Each control surface of a survey drone turns on a thin carbon rod that is pushed in from one end. The rod must not creep out in flight, yet a user must be able to pull it out to change the surface. Design the piece on the rod's end that does both.

- The rod is 2 mm in diameter.
- Its hole opens in a flat seat, in a recess 6.8 mm wide that reaches 3.4 mm to one side of the rod's axis and 10.4 mm to the other.
- In the seat, 7 mm from the rod's axis, is a 1.8 mm pilot hole, 5.5 mm deep.
- In the tightest place another part closes the recess 4.4 mm above the seat.
- Pulling the rod out may take 20 N.
- Outdoor use; 600 a year.

With one pilot hole beside the rod, the natural answer is a small tab: glued to the rod at one end and held by a screw at the other. Undo the screw, and the tab draws the rod.

It is sintered PA12. Hundreds fit into one powder batch, and nylon bonds to the carbon once primed.

The tab is 6 mm wide, 13 mm long and 2 mm thick, with round ends that leave 0.4 mm to the recess. A 2.2 tapping screw with a 1.8 mm head then stands 3.8 mm above the seat, inside the 4.4 mm limit. Its hole is 2.5 mm. In the tightest place the tab lies too deep for fingers, so once its own screw is out, an M3 screw turned into this hole is the grip.

Two millimetres would be a short glue length, so a 5 mm collar raises the rod's 2.2 mm hole to 4 mm. That gives about 25 mm² of bond, and a 20 N pull loads it with 0.8 MPa. Pulled by the M3 screw, 7 mm off the axis, the rod also presses on its hole with up to 26 MPa (6 × 20 × 7 / (2 × 4²)), a little over half of what PA12 bears; once the collar is clear of the recess, pull by that, in line with the rod.

The part in CadQuery (millimetres):

```python
"""Rod keeper. Bonded on the end of a hinge rod and held by one screw; the rod is drawn out by it."""

import cadquery as cq

SLIP = 0.2  # play of the rod in its hole
SMALL_CLEAR = 2.5
HINGE_D = 2
KEEPER_T = 2
KEEPER_GRIP = 4
KEEPER_W = 6
KEEPER_ARM = 7


result = (
    cq.Workplane("XY")
    .center(0, KEEPER_ARM / 2)
    .slot2D(KEEPER_ARM + KEEPER_W, KEEPER_W, 90)
    .extrude(KEEPER_T)
    .center(0, -KEEPER_ARM / 2)
    .circle(KEEPER_W / 2 - 0.5)
    .extrude(KEEPER_GRIP)
    .cut(cq.Workplane("XY").circle((HINGE_D + SLIP) / 2).extrude(KEEPER_GRIP))
    .cut(cq.Workplane("XY").center(0, KEEPER_ARM).circle(SMALL_CLEAR / 2).extrude(KEEPER_T))
)
```
